Front wall of a housing for a swing drive. Datum: middle of the housing at the carriage's top; x towards the die, z up, in mm.

The housing is 406 wide and 380 high, its top corner away from the die rounded to 140. It stands on two rails, 33 high, at x 197 to 219 on each side.

- Main shaft at (107, 99): a 62 x 8 lip seal, and behind the plate a bearing ring of 95 outside. Up to 10.5 kN across the shaft.
- Fixed pivot pin at (-115, 281): 36 shank, flange with four M4 on a 58 circle, up to 5.7 kN.
- Absorber angle in front: M6 at (-184.3, 82.4), (-146.4, 69.4), (-190.1, 65.4), (-152.3, 52.4).
- M20 conduit gland at (8, 46).

Both bores must align with a back plate 130 behind. Spray reaches the front. 200 a year.

Alignment with the back plate matters more than the outline. The plate is therefore laser-cut from 15 mm S235 with rough bores, welded into the housing, and finished from the back in the same holding as the back plate. Weld distortion is then cut away.

At 15 mm the pin presses on its bore with 5,700 / (36 x 15) = 10.6 MPa. The thickness also takes the 8 mm seal whole, leaving the bearing to the ring behind. The pin's four M4 threads are blind, 8 mm deep, so spray cannot follow them inside.

Each lower corner has a leg that covers the end of its rail, bevelled 4 mm at the top outer edge. Between the rails the lower edge stays 15 mm above the carriage. The absorber's M6 threads go through, which gives them the full plate. Paint is masked off the bores and threads.

CAD program (build123d, mm):

```python
"""Face plate. Z counts from 200 below the carriage's top, so it reads 200 more than in the brief; the front is at y = 0."""

import math
from build123d import *

RIGHT = (1, 0, 0)
BACK = (0, 1, 0)
FRONT = (0, -1, 0)
PITCH = {3: 0.5, 4: 0.7, 5: 0.8, 6: 1, 8: 1.25, 10: 1.5}
CORE = {3: 2.5, 4: 3.3, 5: 4.2, 6: 5, 8: 6.8, 10: 8.5}
LEAD_IN = 0.5


def polar(centre, radius, angle):
    return (centre[0] + radius * math.cos(math.radians(angle)), centre[1] + radius * math.sin(math.radians(angle)))


def bolt_circle(centre, d, first=45):
    return [polar(centre, d / 2, first + 90 * k) for k in range(4)]


def grid(us, vs):
    return [(u, v) for u in us for v in vs]


def at_y(y, points):
    return [(x, y, z) for x, z in points]


CARRIAGE_HALF = 219
CARRIAGE_Z = 185
CARRIAGE_T = 15
CARRIAGE_TOP = CARRIAGE_Z + CARRIAGE_T
A, D = (-115, 481), (107, 299)
FRONT_STOP = 161
FRONT_W = 55
FRONT_Y = -28
PIN_SHANK = 36
REAR_CAP_CIRCLE = 58
STRIKER_AT = 253
STRIKER_H = 11
SEAT_T = 5
HOUSING_HALF = 203
HOUSING_TOP = 580
HOUSING_R = 140
PLATE_T = 15
WALL_T = 6
INNER_HALF = HOUSING_HALF - WALL_T
NOTCH_TOP, NOTCH_R, RAIL_TOP, RAIL_BEVEL = 215, 3, 233, 4
FACE_GLAND_AT = (8, 246)
GLAND_THREAD = 20
SEAL = (45, 62, 8)
COLLAR_L = 35
LOWER_AT = polar(polar(D, STRIKER_AT, FRONT_STOP), FRONT_W / 2 + SEAT_T + STRIKER_H + COLLAR_L, FRONT_STOP + 90)
ANGLE_SCREWS = grid((-17, 23), (-32, -50))


def facing(way, point=(0, 0, 0)):
    """A place whose Z points the given way."""
    return Location(Plane(point, x_dir=BACK if abs(way[0]) > 0.999 else Vector(RIGHT) - Vector(way) * way[0], z_dir=way))


def turned_at(centre, y, angle):
    """A place at this centre in X and Z, turned about Y so that its X lies at the given angle."""
    return Pos(centre[0], y, centre[1]) * Rot(0, -angle, 0)


def outline(points):
    """A face through (u, v) corners; a third number rounds that corner."""
    area = sum(a[0] * b[1] - a[1] * b[0] for a, b in zip(points, points[1:] + points[:1]))
    face = Face(Wire.make_polygon([p[:2] for p in (points if area > 0 else points[::-1])]))
    for u, v, r in (p for p in points if len(p) > 2):
        face = face.fillet_2d(r, [min(face.vertices(), key=lambda c: math.dist((c.X, c.Y), (u, v)))])
    return face


def from_side(face, y0, y1, mode=Mode.ADD):
    """Extrudes a sketch in X and Z from y0 to y1."""
    extrude(Plane.XZ.offset(-y0) * face, amount=y1 - y0, dir=BACK, mode=mode)


def drill(way, points, d, depth):
    """Holes whose mouths look the given way."""
    with Locations(*[facing(way, p) for p in points]):
        Cylinder(d / 2, depth, align=(Align.CENTER, Align.CENTER, Align.MAX), mode=Mode.SUBTRACT)


def tap(way, points, m, depth):
    """Blind threads, drilled three pitches deeper."""
    drill(way, points, m, depth)
    drill(way, points, CORE[m], depth + 3 * PITCH[m])


def seat(way, points, d, depth):
    """Bores that fit, with a lead-in."""
    drill(way, points, d, depth)
    with Locations(*[facing(way, p) for p in points]):
        Cone(d / 2, d / 2 + LEAD_IN, LEAD_IN, align=(Align.CENTER, Align.CENTER, Align.MAX), mode=Mode.SUBTRACT)


def inside(place, points):
    """Points of a placed frame, in the frame outside it."""
    return [tuple((place * Pos(p)).position) for p in points]


LOWER = turned_at(LOWER_AT, FRONT_Y, FRONT_STOP - 180)


def housing_outline(corner):
    right = [(INNER_HALF, NOTCH_TOP, NOTCH_R), (INNER_HALF, CARRIAGE_TOP), (CARRIAGE_HALF, CARRIAGE_TOP), (CARRIAGE_HALF, RAIL_TOP - RAIL_BEVEL), (CARRIAGE_HALF - RAIL_BEVEL, RAIL_TOP), (HOUSING_HALF, RAIL_TOP)]
    return outline(right + [(HOUSING_HALF, HOUSING_TOP, 1), (-HOUSING_HALF, HOUSING_TOP, corner)] + [(-p[0], *p[1:]) for p in reversed(right)])


ANGLE_HOLES = [(x, z) for x, _, z in inside(LOWER, at_y(0, ANGLE_SCREWS))]

with BuildPart() as plate:
    from_side(housing_outline(HOUSING_R), 0, PLATE_T)
    seat(FRONT, at_y(0, [A]), PIN_SHANK, PLATE_T)
    seat(FRONT, at_y(0, [D]), SEAL[1], PLATE_T)
    tap(FRONT, at_y(0, bolt_circle(A, REAR_CAP_CIRCLE, 0)), 4, 8)
    drill(FRONT, at_y(0, ANGLE_HOLES), 6, PLATE_T)
    drill(FRONT, at_y(0, [FACE_GLAND_AT]), GLAND_THREAD, PLATE_T)

result = plate.part
```
